- Stands on a bottle's lip while the handle of a pocket corkscrew is raised; it also lifts crown caps (26 mm finish).
- Datum: its pivot, a 2.5 mm rivet with 4.4 mm heads, through a handle 11.9 mm wide there. x runs to the butt, at 111 mm.
- The worm's pin is at x = 25. One stroke lifts the cork about 26 mm; 45 mm is needed.
- Lips are 27 to 30 mm across; the cork swells to 22 mm as it rises.
- Load: 360 N from the lip toward the pivot; 3 N m about the pivot from caps, taken by the handle's nose with the lever swung out 174°.
- Folded, it covers a worm 8.4 mm across, lying 11° below x, as far as x = 72. The worm's last 22 mm lie bare, with the point against the handle's belly.
- Stays folded by friction at the rivet.
- Wet; 400 a year.

One stroke isn't enough, so the lever has two steps, about 40 and 65 mm from the pivot. Their 25 mm spacing lets the second stroke take over where the first ends.

A channel covers the worm as far as x = 72 and gives two feet on the lip. It is 12.0 mm wide inside at the pivot, close on the handle, and widens to 16.4 mm. At the first step the flanks lean out 12°, which puts 23 mm between the horns' tips: the cork passes, and the horns still stand on a 27 mm lip.

The blank is laser cut from 1.5 mm stainless 420, with a cap hook in each flank and a 4.5 mm tab that meets the handle's nose. One press blow forms it, so the flanks never lean inward and the inside bend is 4.5 mm.

The 2.6 mm rivet holes are drilled in line after forming, with 0.3 mm recesses for the heads. Hardening comes last. The horns still need a load test.

CAD program (CadQuery, mm):

```python
"""Lever."""

from math import cos, pi, radians, tan
import cadquery as cq

SLOT = 3
LINER_T = 1.2
BOLSTER_T = 3.25
SIDE_PLAY = 0.05  # between the handle and each flank, until the rivet draws them in
CHEEK = SLOT / 2 + LINER_T  # seat of bolsters and scales
HALF = 13.1  # half the lever's width over the horns' tips
RIVET_D = 2.5
RUN_PLAY = 0.1
LEVER_T = 1.5
LEVER_R = 4.5
NARROW, WIDE = CHEEK + BOLSTER_T + SIDE_PLAY, 8.2  # half the width inside, as pressed
RECESS_D, RECESS_DEPTH = 5, 0.3  # round each head of the rivet
FLARE_FROM, FLARE_TO = 12, 33
SPLAY, SPLAY_FADE = 12, (43, 62)  # the first step's horns lean apart, and a cork that has swollen to 22 mm rises between them
WEB = [(-9, -6.4), (-2, -8.7), (10, -10.1), (26, -10.5), (45, -10.4), (60, -11.4), (72, -14.6), (76, -16.3)]  # inside of the web
LOBE = [(-2, -6), (-2.9, -5.1), (-4.6, -4.3), (-6, -2.5), (-6.4, 0.3), (-3.5, 4.8), (4.9, 8.8), (10, 8.9), (13.6, 7.5)]  # its foot keeps clear of the tightest part of the bend
HOOK = [(13.2, 5.8), (11.2, 5), (9.8, 2.4), (11.8, -1.4), (15.4, -2), (21.5, 0.7), (26.2, 3.8), (33, 9)]  # with the lever open, for a crown cap on a 26 mm finish
FIRST_STEP = [(41.6, 9.9), (41.1, 6.7), (39.8, 2.8), (42.6, -3.6), (50.5, -7.5), (57.7, -3.8)]  # both steps stand on a bottle's lip of 27 to 30 mm
SECOND_STEP = [(65.7, -4.6), (65.3, -6.8), (64.6, -9.2), (67.5, -11.1), (70.8, -13.7), (71.7, -16), (71.3, -18)]
TAB_X, TAB_W, TAB_ROOT = -5.2, 4.5, 6.4  # stops the lever open, and bears the cap hook's load


def rounded(corners):
    """A face from corners (point, radius)."""
    outline = cq.Wire.makePolygon([cq.Vector(*point) for point, _ in corners], close=True)
    face = cq.Face.makeFromWires(outline)
    for point, radius in corners:
        if radius:
            corner = cq.Vector(*point)
            nearest = min(face.Vertices(), key=lambda v: (v.Center() - corner).Length)
            face = face.fillet2D(radius, [nearest])
    return face


def ease(x, start, end):
    """Rises smoothly from 0 to 1."""
    return (1 - cos(pi * min(max((x - start) / (end - start), 0), 1))) / 2


def channel_side(x, wall):
    """Half the lever's width at x, and how its flank leans out."""
    flare = ease(x, FLARE_FROM, FLARE_TO)
    return NARROW + (WIDE - NARROW) * flare + wall, tan(radians(SPLAY)) * (flare - ease(x, *SPLAY_FADE))


def channel(x, floor, wall):
    """The lever's section at x: a U whose flanks lean apart from its bends."""
    (half, lean), bend, top = channel_side(x, wall), LEVER_R + wall, 14
    side = [((floor, half - bend * lean), bend), ((top, half + (top - floor - bend) * lean), 0)]
    section = rounded(side + [((y, -z), radius) for (y, z), radius in side[::-1]])
    return section.moved(cq.Location(cq.Plane.named("YZ", (x, 0, 0)))).outerWire()


def lever_form(wall):
    """The solid inside the lever's channel, grown by wall."""
    web = cq.Edge.makeSpline([cq.Vector(*point) for point in WEB])
    sections = []
    for i in range(25):
        along = web.tangentAt(i / 24)
        floor = web.positionAt(i / 24) + cq.Vector(along.y, -along.x, 0) * wall
        sections.append(channel(floor.x, floor.y, wall))
    return cq.Workplane(obj=cq.Solid.makeLoft(sections))


def lever_profile():
    """The flank, from the tab over the cap hook to the two steps that stand on a bottle's lip."""
    flank = (
        cq.Workplane("XY", origin=(0, 0, -HALF - 1))
        .moveTo(*SECOND_STEP[-1])
        .lineTo(LOBE[0][0], SECOND_STEP[-1][1])
        .lineTo(*LOBE[0])
        .spline(LOBE[1:], includeCurrent=True)
        .tangentArcPoint(HOOK[0], relative=False)
        .spline(HOOK[1:], includeCurrent=True)
        .radiusArc(FIRST_STEP[0], 60)
        .spline(FIRST_STEP[1:], includeCurrent=True)
        .radiusArc(SECOND_STEP[0], 30)
        .spline(SECOND_STEP[1:], includeCurrent=True)
        .close()
        .extrude(2 * (HALF + 1))
    )
    for corner, radius in ((HOOK[-1], 3), (FIRST_STEP[0], 0.5), (FIRST_STEP[-1], 2), (SECOND_STEP[0], 1)):
        flank = flank.edges(cq.selectors.NearestToPointSelector((*corner, 0))).fillet(radius)
    return flank


def tab_outline():
    """The end of the web, seen from outside."""
    side = [((TAB_X, TAB_W / 2), 1), ((LOBE[0][0], TAB_ROOT / 2), 0), ((0, TAB_ROOT / 2), 0)]
    return rounded(side + [((x, -z), radius) for (x, z), radius in side[::-1]])


outside, inside, profile, tab = lever_form(LEVER_T), lever_form(0), lever_profile(), tab_outline()

tab_plane = cq.Plane.named("XZ", (0, -6, 0))
stop = cq.Workplane(tab_plane).add(tab.moved(cq.Location(tab_plane))).extrude(6)

rivet_hole = cq.Workplane("XY", origin=(0, 0, -HALF)).circle((RIVET_D + RUN_PLAY) / 2).extrude(2 * HALF)
recess = (
    cq.Workplane("XY", origin=(0, 0, NARROW + LEVER_T - RECESS_DEPTH))
    .circle(RECESS_D / 2)
    .extrude(LEVER_T)
)

result = (
    profile.union(stop)
    .intersect(outside)
    .cut(inside)
    .cut(rivet_hole)
    .cut(recess)
    .cut(recess.mirror("XY"))
)
```
